A yoke worn on the shoulders needs a short upright at each side of the wearer's back. It hangs from the hoop and holds one end of a cross tube, which carries the control box and a back pad.

Take the corner where the rear faces of hoop and upright meet as datum. The hoop is a 6061 tube, 38 x 16 x 1 mm, with its broad faces front and rear. The upright turns down from it by 42 degrees. The cross tube has the same section. It butts against the upright's inner narrow side, and its middle is 48 mm down from the datum. Both joints are permanent. A push-in plug for a 36 x 14 mm bore closes the lower end.

A helper may lift the whole 3 kg frame by the cross tube, which puts 15 N on each upright. Twenty a year, for dry rooms.

Both neighbours are 38 x 16 x 1 mm tube in 6061, so I use the same stock. The outsides line up, the walls weld at equal thickness, and the standard plug fits.

The upper end is sawn at 21 degrees, half the turn, so that both tubes show the same outline at the joint. The lower end is square.

Length follows from the cross tube. Its lower edge is 48 + 19 = 67 mm down. At 70 mm the upright runs 3 mm past it, which leaves a ledge for the weld.

Strength does not decide the wall. Even if the 15 N acted square to the tube, 48 mm from the corner, it would make 0.7 N m and about 1 MPa. There are no holes: the cross tube and plug need none, and without them one piece serves left and right.

CAD program (CadQuery, mm):

```python
"""Back tube. x runs up it from its square lower end, and its rear face lies on y = 0; the brief's datum corner is at x = 70, y = 0."""

import math
import cadquery as cq

TUBE_W, TUBE_H = 38, 16
TUBE_WALL = 1
PLATE_LEAN = 18
SLOPE = 30
BACK_L = 70
KNEE_MITRE = (90 - PLATE_LEAN - SLOPE) / 2


def tan(a):
    return math.tan(math.radians(a))


result = (
    cq.Workplane("XY")
    .polyline([(0, 0), (0, -TUBE_H), (BACK_L - TUBE_H * tan(KNEE_MITRE), -TUBE_H), (BACK_L, 0)])
    .close()
    .extrude(TUBE_W / 2, both=True)
    .cut(
        cq.Workplane("XY")
        .box(BACK_L + 2 * TUBE_H, TUBE_H - 2 * TUBE_WALL, TUBE_W - 2 * TUBE_WALL)
        .translate((BACK_L / 2, -TUBE_H / 2, 0))
    )
)
```
